- When a breaker is withdrawn, two opposed shutters hide six live 690 V blades. This is the lower one; it rises 40.6 mm to shut.
- Datum: middle of the blade field (x, z); forward from the wall's face (y); mm.
- Wall openings: 60×53, x 0 and ±90, z ±55; blade tips 2.4 behind the face. Shut, each shutter covers half of every opening and laps the other; open, it clears them.
- Room: 3.6 deep, up to the upper shutter, within x ±134. The wall's face ends at x ±132 and steps back 25.4 beyond.
- Fixed guide posts: 7 diameter, x ±126.5, z ±27.
- Drive links run outside x ±143.5 on 4 mm grooved studs, 7.4 deep in this part, at y 3.45, z −84.2 when open. Nearly shut, they lift with only 4 N.
- A 6 mm padlock joins both shutters when shut, at y 16.5, z −65. Free width here: x −35 to −27.3.
- Up to 40 °C; 3,000 a year.

This plate shuts 2.7 mm in front of live blade tips, so it has to be an insulator. Polycarbonate is also tough enough for a padlock lug, and the V0 grade puts itself out. Injection moulding makes plate, lug and stud bosses in one piece.

- Two strips, 29 mm high, cover the lower halves of both rows. Shut, they end 1 mm above the blades' middles; an upper shutter that does the same gives 2 mm of lap. Open, they stand 13 mm below the openings.
- Legs 15 mm wide join the strips. Their four slots, 7.3 mm wide, run on the posts.
- The space between the strips is left open. About 174 cm² × 3 mm × 1.2 g/cm³ is 63 g, or 0.6 N, which 4 N lifts easily.
- A 4 mm stud would burst a 3 mm plate, so the ears thicken to 8 mm.
- The lug is 3.2 mm thick at its root, with a 6.5 mm hole and about 4.6 mm of material round it. The corners where it meets the plate are rounded to 0.5 mm, because polycarbonate cracks from sharp ones when a padlock is struck or wrenched. On the plate the radius spreads to x −35.2, but only behind the upper shutter; from y 3.6 forward it keeps inside x −34.8.

CAD program (FreeCAD, mm):

```python
"""Lower shutter plate."""

import math
import FreeCAD as App
import Part
from FreeCAD import Vector

SIDES = (1, -1)
DRAFT = 0.5
UPPER_Z = 240
LOWER_Z = 130
RACK_TRAVEL = 50
SHUTTER_MID, SHUTTER_FACE, SHUTTER_T = (296.15, (UPPER_Z + LOWER_Z) / 2), -0.15, 3
SHUTTER_LINK = 80
PUSHER_X = (137.5, 143.5)
PUSHER_PIN = (275, 7)  # y, and z from the middle
SHUTTER_PIN = PUSHER_PIN[1] + math.sqrt(SHUTTER_LINK**2 - (SHUTTER_MID[0] - PUSHER_PIN[0]) ** 2)
SHUTTER_TRAVEL = SHUTTER_PIN - PUSHER_PIN[1] - math.sqrt(SHUTTER_LINK**2 - (SHUTTER_MID[0] - PUSHER_PIN[0] + RACK_TRAVEL) ** 2)
SHUTTER_POSTS = [(x, z) for x in (-126.5, 126.5) for z in (-27, 27)]
HASP_X, HASP_T, HASP_GAP, HASP_R, HASP_HOLE = -35, 3.2, 0.6, 8, 6.5  # a lug on each shutter, to either side of HASP_X
HASP_EYE = (-13, LOWER_Z - SHUTTER_MID[1] - 10)  # from the shutter's middle: shut, both eyes line up for a 6 mm padlock
HASP_ROOT_R = 0.5  # where the lug meets the plate: polycarbonate cracks from a sharp corner
POST_D = 4


def outline(*corners):
    """A polygon; a corner's third number is its radius."""
    points = [Vector(c[0], SHUTTER_FACE, c[1]) for c in corners]
    bends = []
    for i, corner in enumerate(corners):
        here = points[i]
        if len(corner) > 2:
            radius = corner[2]
            back = (points[i - 1] - here).normalize()
            ahead = (points[(i + 1) % len(points)] - here).normalize()
            half_angle = back.getAngle(ahead) / 2
            reach = radius / math.tan(half_angle)
            middle = here + (back + ahead).normalize() * (radius / math.sin(half_angle) - radius)
            bends.append((here + back * reach, middle, here + ahead * reach))
        else:
            bends.append((here,))
    edges = []
    for i, bend in enumerate(bends):
        if len(bend) > 1:
            edges.append(Part.Arc(*bend).toShape())
        edges.append(Part.LineSegment(bend[-1], bends[(i + 1) % len(bends)][0]).toShape())
    return Part.Face(Part.Wire(edges))


def slot(x, z0, z1, width):
    r, y = width / 2, SHUTTER_FACE
    return Part.Face(Part.Wire([
        Part.Arc(Vector(x - r, y, z0), Vector(x, y, z0 - r), Vector(x + r, y, z0)).toShape(),
        Part.LineSegment(Vector(x + r, y, z0), Vector(x + r, y, z1)).toShape(),
        Part.Arc(Vector(x + r, y, z1), Vector(x, y, z1 + r), Vector(x - r, y, z1)).toShape(),
        Part.LineSegment(Vector(x - r, y, z1), Vector(x - r, y, z0)).toShape(),
    ]))


def drafted_block(start, end, x0, x1, z0, z1, draft):
    """A block along y that shrinks toward the end."""
    d = abs(end - start) * math.tan(math.radians(draft))
    low, high = (x0, x1, z0, z1), (x0 + d, x1 - d, z0 + d, z1 - d)
    if end < start:
        start, end, low, high = end, start, high, low
    return Part.makeWedge(low[0], start, low[2], high[2], high[0], low[1], end, low[3], high[3], high[1])


def make_lower_shutter_plate():
    """The lower plate, which lies turned over behind the upper one.

    Drawn open and upside down: z runs down from the middle of the blade field,
    and y runs forward from 3.45 in front of the wall's face.
    """
    eye, inner = (-HASP_EYE[0], -HASP_EYE[1] + SHUTTER_TRAVEL), HASP_X + HASP_GAP / 2
    tip, low, high = eye[0] + HASP_R, eye[1] - HASP_R, eye[1] + HASP_R
    strips = [(z - SHUTTER_MID[1] + SHUTTER_TRAVEL - 1, z - SHUTTER_MID[1] + SHUTTER_TRAVEL + 28) for z in (LOWER_Z, UPPER_Z)]  # each covers half a row of blades
    half = [
        (119, strips[0][0], 2),
        (119, -36, 2),
        (134, -36, 2),
        (134, SHUTTER_PIN - 5),
        (PUSHER_X[1], SHUTTER_PIN - 5),
        (PUSHER_X[1], SHUTTER_PIN + 5),
        (134, SHUTTER_PIN + 5),
        (134, strips[1][1], 3),
    ]

    hasp = drafted_block(SHUTTER_FACE, tip, inner, inner + HASP_T, low, high, DRAFT)
    tip_edges = [e for e in hasp.Edges if abs(e.CenterOfMass.y - tip) < 0.01 and e.Length < HASP_T]
    hasp = hasp.makeFillet(HASP_R - 1, tip_edges)
    hasp = hasp.cut(Part.makeCylinder(HASP_HOLE / 2, 2 * HASP_T, Vector(inner - HASP_T, *eye), Vector(1, 0, 0)))

    through = Vector(0, -SHUTTER_T, 0)
    plate = outline(*half, *[(-p[0], *p[1:]) for p in half[::-1]]).extrude(through)
    z0, z1 = strips[0][1], strips[1][0]
    openings = [outline((-119, z0, 2), (119, z0, 2), (119, z1, 2), (-119, z1, 2))]
    openings += [slot(x, z, z + SHUTTER_TRAVEL, 7.3) for x, z in SHUTTER_POSTS]
    for opening in openings:
        plate = plate.cut(opening.extrude(through))

    for side in SIDES:
        x0, x1 = sorted((side * 134.5, side * PUSHER_X[1]))
        for face in (-4, 4):
            plate = plate.fuse(drafted_block(SHUTTER_FACE, face, x0, x1, SHUTTER_PIN - 4.5, SHUTTER_PIN + 4.5, 1)).removeSplitter()
        plate = plate.cut(Part.makeCylinder(POST_D / 2, PUSHER_X[1] - 135.6 + 1, Vector(side * 135.6, 0, SHUTTER_PIN), Vector(side, 0, 0)))
    plate = plate.fuse(hasp).removeSplitter()
    feet = [(e, e.CenterOfMass) for e in plate.Edges]
    root_edges = [e for e, c in feet if abs(c.y - SHUTTER_FACE) < 0.01 and inner - 0.01 < c.x < inner + HASP_T + 0.01 and low - 0.01 < c.z < high + 0.01]
    return plate.makeFillet(HASP_ROOT_R, root_edges)


result = make_lower_shutter_plate()
Part.show(result)
```
